An android's head is built round two side walls, their inner faces 50 apart, that nod together on the neck. Datum is the nod axis; first figure backward, second up.

On the left, a servo's horn drives the wall through four M3 screws at (±6.5, ±6.5), with an M3 screw in its centre whose head is 6.9 across. On the right, the wall turns on a flanged bearing, 4 x 9 x 4. Both walls carry the jaw's pivot, M4, at (-18, 44), and an eye unit on 2.9 mm screws at (-49, 124) and (-34, 124). The left one also holds the jaw's servo: output at (18, 94), collar 9 across, M3 threads at (18, 110.5) and (18, 118).

The neck's skin ends in a rim 18 above the axis and leaves 27 before and behind. The head weighs 0.9 kg, nods 15 up and 25 down, and the servo stalls at 4.9 N m. 120 walls a year.

Left and right differ only in which holes they use, so I give one plate all of them and cut a single pattern. It is 2 mm 5052, laser-cut and tumbled. The bearing's seat is reamed afterwards; on the left the same hole lets the horn's centre screw through.

Near the axis the plate is a stem about 30 wide. Tilted 25 degrees, its front edge reaches about 24 at the height of the rim, inside the 27 allowed. All of the servo's torque passes the left stem: 4.9 N m over 2 × 30² / 6 is 16 MPa, so 2 mm is ample.

Above the rim it widens to reach the jaw's pivot and the eye unit. Two more M4 holes, at (40, 74) and (-8, 142), take spacers that tie the walls into a box. A 10 mm window clears the jaw servo's collar, and a three-cornered one takes out metal in the middle.

CAD program (build123d, mm):

```python
"""Head plate."""

import math
from collections import namedtuple
from functools import cache
from itertools import pairwise
from build123d import *

Y = Vector(0, 1, 0)
Z = Vector(0, 0, 1)
CUT = Mode.SUBTRACT
NECK_Y, NOD_Z = 38, 1548
JAW_Y, JAW_Z = 20, 1592


def belt(circles):
    """The face inside a belt that runs counter-clockwise round circles (x, y, r); a negative r bends it inward."""
    runs = []
    for (xa, ya, ra), (xb, yb, rb) in pairwise([*circles, circles[0]]):
        turn = math.atan2(yb - ya, xb - xa) - math.acos((ra - rb) / math.hypot(xb - xa, yb - ya))
        out = Vector(math.cos(turn), math.sin(turn))
        runs.append((Vector(xa, ya) + out * ra, Vector(xb, yb) + out * rb))
    edges = []
    for (a, b), (c, _) in pairwise([*runs, runs[0]]):
        edges += [Edge.make_line(a, b)] + ([Edge.make_tangent_arc(b, b - a, c)] if (c - b).length > 1e-6 else [])
    return Face(Wire(edges))


def rounded(corners, radius=0):
    """The face inside corners (x, y) or (x, y, r), each rounded by its r or by radius."""
    points, circles = [Vector(*c[:2]) for c in corners], []
    if sum(a.cross(b).Z for a, b in pairwise([*points, points[0]])) < 0:
        return rounded(corners[::-1], radius)
    for k, p in enumerate(points):
        r = corners[k][2] if len(corners[k]) > 2 else radius
        back, on = (points[k - 1] - p).normalized(), (points[(k + 1) % len(points)] - p).normalized()
        centre = p + (back + on) * (r / back.cross(on).length) if r else p
        circles.append((centre.X, centre.Y, math.copysign(r, on.cross(back).Z)))
    return belt(circles)


def flipped(points):
    return [(-p[0], *p[1:]) for p in points]


def pairs(*points):
    return [*points, *flipped(points)]


PITCH = {2: 0.4, 3: 0.5, 4: 0.7, 5: 0.8, 6: 1, 8: 1.25, 12: 1, 15: 1}
CLEAR = {2: 2.4, 3: 3.4, 4: 4.5, 5: 5.5, 6: 6.6, 8: 9}
SINK = 2.24  # head of an ISO 10642 screw, in diameters
LEAD_IN = 0.4
Bore = namedtuple("Bore", "at along d depth kind blind sink stretch", defaults=[None])  # stretch: between the centres of a slot's ends
POINTED = "pointed"  # a blind hole that ends in the drill's point


def bores(kind, d, spots, along, depth, blind=False, sink=0):
    """Holes that enter at spots: "plain", "tap" or "ream". sink is the diameter of a countersink."""
    return [Bore(Vector(p), Vector(along), d, depth, kind, blind, sink) for p in spots]


def sheet_holes(kind, d, spots, thick):
    """Holes through a sheet that lies on z = 0. "clear" and "sunk" take a screw of size d."""
    sink = {"sunk": SINK * d, "ream": d + LEAD_IN}.get(kind, 0)
    kind, d = ("plain", CLEAR[d]) if kind in ("clear", "sunk") else (kind, d)
    return bores(kind, d, [(x, y, thick) for x, y in spots], -Z, thick, sink=sink)


def slot_body(section, length):
    """A hole's section, turned round both ends of a slot that runs along y."""
    end = Pos(0, length / 2) * Solid.revolve(section, 180, Axis.Z)
    flank = Solid.extrude(Pos(0, -length / 2) * section, Y * length)
    return end.fuse(flank, Rot(0, 0, 180) * end, Rot(0, 0, 180) * flank)


def drill(holes):
    """Cuts holes in the part that is being built. A blind thread ends in three pitches of tap drill."""
    for h in holes:
        run_out = 3 * PITCH[h.d] if h.kind == "tap" and h.blind else 0
        r, core = h.d / 2, (h.d - run_out / 3) / 2
        mouth = [(h.sink / 2, 0), (r, h.sink / 2 - r)] if h.sink else [(r, 0)]
        end = [(core, h.depth), (core, h.depth + run_out)] if run_out else []
        section = Wire.make_polygon([(u, 0, v) for u, v in [(0, 0), *mouth, (r, h.depth), *end, (0, h.depth + run_out + 0.28 * h.d * (h.blind == POINTED))]])
        if h.kind == "slot":
            add(Plane(h.at, h.stretch.cross(h.along), h.along) * slot_body(Face(section), h.stretch.length), mode=CUT)
        else:
            add(Plane(h.at, z_dir=h.along) * Solid.revolve(Face(section), 360, Axis.Z), mode=CUT)


def sheet(outline, thick, holes=(), windows=(), edge_break=0):
    with BuildPart() as plate:
        extrude(outline, thick, dir=Z)
        if edge_break:
            chamfer(plate.faces().filter_by(Plane.XY).edges(), edge_break)
        for window in windows:
            extrude(window, thick, dir=Z, mode=CUT)
        drill(holes)
    return plate.part


def disc(d, x=0, y=0):
    return Pos(x, y) * Face(Wire.make_circle(d / 2))


Servo = namedtuple("Servo", "wide long high nose collar neck spline reach screw holes thread")
SLIM = Servo(16, 36, 26, 8, 9, 4.5, 5.9, 8.3, 3, ((0, 16.5), (0, 24)), 3)
BEARINGS = {"6804": (20, 32, 7), "6802": (15, 24, 5), "F688": (8, 16, 5), "F684": (4, 9, 4)}
SEATS = {kind: outside - 0.01 for kind, (_, outside, _) in BEARINGS.items()}  # M7, in aluminium and nylon
CRANK_R = 9
HEAD_PLATE_T = 2
HORN_HOLES = pairs((6.5, 6.5), (6.5, -6.5))
HEAD_SPACERS = [(78, 1622), (30, 1690)]
JAW_LEVER = 27
JAW_ROD = 50
JAW_SERVO = (JAW_Y + JAW_LEVER + CRANK_R, JAW_Z + JAW_ROD)
BRACKET_Z = 1672
BRACKET_SCREWS = (-11, 4)


def from_nod(spots):
    return [(y - NECK_Y, z - NOD_Z, *r) for y, z, *r in spots]


HEAD_PLATE_HOLES = (sheet_holes("ream", SEATS["F684"], [(0, 0)], HEAD_PLATE_T) + sheet_holes("clear", 4, from_nod(HEAD_SPACERS + [(JAW_Y, JAW_Z)]), HEAD_PLATE_T)
                    + sheet_holes("clear", 3, HORN_HOLES + from_nod([(y, BRACKET_Z) for y in BRACKET_SCREWS] + [(JAW_SERVO[0], JAW_SERVO[1] + y) for _, y in SLIM.holes]), HEAD_PLATE_T))


@cache
def make_head_plate():
    """Its stem is narrow, to swing within the rim of the neck's skin."""
    outline = belt(from_nod([(NECK_Y, NOD_Z, 14), (86, 1570, -32), (*HEAD_SPACERS[0], 7), (JAW_SERVO[0] + 4, 1668, 8), (*HEAD_SPACERS[1], 7), (BRACKET_SCREWS[0], BRACKET_Z, 7),
                             (JAW_Y, JAW_Z, 7), (12, 1572, -12)]))
    windows = [disc(SLIM.collar + 1, *from_nod([JAW_SERVO])[0]), rounded(from_nod([(40, 1588), (63, 1618), (16, 1646)]), 5)]
    return sheet(outline, HEAD_PLATE_T, HEAD_PLATE_HOLES, windows)


result = make_head_plate()
```
